- A turning leg for the left side of a walking toy: it carries three hooves, evenly spaced, and is driven by its axle.
- Distances outward count from the toy's middle plane, radii from the axle.
- Axle: steel hexagon, 2 mm across flats, ending at 20 mm. The toy's side is at 13 mm.
- Hooves: tread at 12.2 mm radius. Each has a pocket, open toward the toy, from 19.2 to 22.2 mm. A channel 1.6 mm wide runs from 6.2 to 11.1 mm radius, then turns square along the tread, 2.5 mm wide at the turn and about 1.6 mm beyond it. Ribs in it grip what enters.
- Outer limit: 23.5 mm, half of the toy's width of 47 mm.
- Loads: 2 N mm of drive, the toy's 0.3 N of weight, and a thumb's 30 N or so when leg and hooves are pushed on.
- Two per toy, 200,000 a year.

Walking loads are tiny; the thumb's push is the largest. The leg is one ABS moulding: a hub with three spokes, 2.8 mm wide and 3 mm thick.

A slim 4.8 mm sleeve starts 0.3 mm off the toy's side and carries the spokes out to 19.2 mm, where the hooves begin. Inside it a hexagonal socket, 6.7 mm deep, takes the axle with 0.04 mm of play, and three ribs crush to grip it. The axle stops on a 1.2 mm floor, which sets the leg's place.

Each spoke ends in an L that follows the hoof's channel, so the hoof can neither turn nor pull off outward along the spoke. The L stops short of the channel's far end, and its bevelled corner faces the empty space there, where a gate mark does no harm.

A corner of the hexagon points along a spoke. Turning the leg by one flat therefore moves its feet by half a step.

The part in FreeCAD (millimetres):

```python
"""Left leg. The origin lies on the axle's centre line in the toy's middle plane; outward is -z."""

import FreeCAD as App
import Part
from FreeCAD import Vector
from math import atan2, cos, degrees, dist, pi, radians, sin


def polar(radius, angle):
    return (radius * cos(radians(angle)), radius * sin(radians(angle)))


def bearing(a, b):
    return degrees(atan2(b[1] - a[1], b[0] - a[0]))


ORIGIN, Z_AXIS = Vector(0, 0, 0), Vector(0, 0, 1)
PEG_PLAY = 0.04
CRUSH, CRUSH_RIB_D, CRUSH_GRIP = 0.15, 0.4, 2.1  # three ribs in a socket are this tight on the diameter, and flatten under a thumb's 30 N
LEAD_IN = 0.3
BLEND = 0.3  # how far a rib or boss roots in its wall
WHEEL_R = 12.2
HEX_AF = 2
AXLE_LENGTH = 40
SHAFT_CHAMFER = 0.2
SPOKES = 3
LEG_IN, LEG_OUT, LEG_HUB_D, LEG_SLEEVE_D, LEG_HOLE_D = 13.3, 23.5, 5.6, 4.8, 1.9
LEG_FLOOR = 1.2  # the axle bottoms on a floor behind the hole of the hub
SPOKE_IN, SPOKE_OUT, SPOKE_WIDE = 19.2, 22.2, 2.8
HOOF_TOP = 6.2
HOOF_POCKET = [
    [(5.5, -0.8), (11.1, -0.7)],
    [(11.1, -0.7), (11.1, 1.4), (10.6, 3.6), (9.6, 5.7), (8.2, 7.5)],
    [(8.2, 7.5), (6.7, 6.9), (6.2, 5.8), (6.8, 5), (8.3, 4.5), (9.2, 2.9), (8.6, 1.4), (7.2, 0.8)],
    [(7.2, 0.8), (5.5, 0.8)],
    [(5.5, 0.8), (5.5, -0.8)]]
TENON_END, TENON_BEVEL = 3.7, 7.8  # the bevel of a spoke's end looks into the empty toe of its hoof, and takes the gate


def outline(runs, inset=0.0, z=0.0):
    """A closed wire through runs of points (lines and splines, counter-clockwise), set inward by inset."""
    points = [p for run in runs for p in run[:-1]]
    moved = {}
    for k, p in enumerate(points):
        a = Vector(*polar(1, bearing(points[k - 1], p) + 90), 0)
        b = Vector(*polar(1, bearing(p, points[(k + 1) % len(points)]) + 90), 0)
        moved[p] = Vector(*p, z) + (a + b) * (inset / max(1 + a.dot(b), 0.5))
    edges = []
    for run in runs:
        if len(run) == 2:
            curve = Part.LineSegment(moved[run[0]], moved[run[1]])
        else:
            steps = [0.0]
            for a, b in zip(run, run[1:]):
                steps.append(steps[-1] + dist(a, b))
            curve = Part.BSplineCurve()
            curve.interpolate(Points=[moved[p] for p in run], Parameters=steps)
        edges.append(curve.toShape())
    return Part.Wire(edges)


def brick(x0, x1, y0, y1, z0, z1):
    return Part.makeBox(x1 - x0, y1 - y0, z1 - z0, Vector(x0, y0, z0))


def turned(at, *steps):
    """A round solid along z through steps (diameter, z)."""
    points = [Vector(0, 0, steps[0][1]), *(Vector(d / 2, 0, z) for d, z in steps), Vector(0, 0, steps[-1][1])]
    face = Part.Face(Part.makePolygon(points + points[:1]))
    return face.revolve(ORIGIN, Z_AXIS, 360).translated(Vector(*at, 0))


def socket(at, d, mouth, floor, lead=0.2):
    way = 1 if floor > mouth else -1
    return turned(at, (d + 2 * lead, mouth - way * 0.05), (d + 2 * lead, mouth), (d, mouth + way * lead), (d, floor))


def crush_rib(at, mouth, floor, across=CRUSH_RIB_D):
    """A round rib that grows out of a wall just inside the mouth, with a little draft."""
    way = 1 if floor > mouth else -1
    return turned(at, (across / 3, mouth + way * 0.25), (across - 0.03, mouth + way * 0.75), (across + 0.03, floor))


def crush_ribs(d, mouth, floor, start=60, tight=CRUSH):
    """The three ribs in the socket of a peg of diameter d."""
    across = min(CRUSH_RIB_D, d / 2)
    rib = crush_rib(((d - tight + across) / 2, 0), mouth, floor, across)
    return [rib.rotated(ORIGIN, Z_AXIS, start + 120 * k) for k in range(3)]


def hexagon(*steps):
    """A hexagonal solid along z with a corner on +x, through steps (across flats, z)."""
    wires = []
    for across, z in steps:
        points = [Vector(*polar(across / 2 / cos(pi / 6), 60 * k), z) for k in range(6)]
        wires.append(Part.makePolygon(points + points[:1]))
    return Part.makeLoft(wires, True, True)


def make_right_leg():
    spoke = brick(0, HOOF_TOP - 0.1, -SPOKE_WIDE / 2, SPOKE_WIDE / 2, SPOKE_IN, SPOKE_OUT)
    top_sides = [e for e in spoke.Edges
                 if abs(e.CenterOfMass.z - SPOKE_OUT) < 0.01 and abs(abs(e.CenterOfMass.y) - SPOKE_WIDE / 2) < 0.01]
    spoke = spoke.makeFillet(0.3, top_sides)
    tenon = Part.Face(outline(HOOF_POCKET, PEG_PLAY / 2, SPOKE_IN)).extrude(Vector(0, 0, SPOKE_OUT - SPOKE_IN))
    tenon = tenon.common(brick(0, WHEEL_R, -2, TENON_END, 0, LEG_OUT))
    spoke = spoke.fuse(tenon).removeSplitter()
    spoke = spoke.cut(brick(TENON_BEVEL, WHEEL_R, -WHEEL_R, 0, 0, LEG_OUT).rotated(ORIGIN, Z_AXIS, 180 / SPOKES))

    leg = turned((0, 0), (LEG_SLEEVE_D, LEG_IN), (LEG_SLEEVE_D + 0.2, SPOKE_IN), (LEG_HUB_D + 0.1, SPOKE_IN), (LEG_HUB_D, LEG_OUT - 0.25), (LEG_HUB_D - 0.5, LEG_OUT))
    leg = leg.multiFuse([spoke.rotated(ORIGIN, Z_AXIS, 360 / SPOKES * k) for k in range(SPOKES)]).removeSplitter()
    across, floor = HEX_AF + PEG_PLAY, AXLE_LENGTH / 2
    leg = leg.cut(hexagon((across + 2 * LEAD_IN, LEG_IN), (across, LEG_IN + LEAD_IN), (across, floor)))
    leg = leg.multiFuse(crush_ribs(HEX_AF, floor - SHAFT_CHAMFER - CRUSH_GRIP, floor + BLEND, 30))
    return leg.cut(socket((0, 0), LEG_HOLE_D, LEG_OUT, floor + LEG_FLOOR, 0.15))


result = make_right_leg().mirror(ORIGIN, Z_AXIS)
Part.show(result)
```
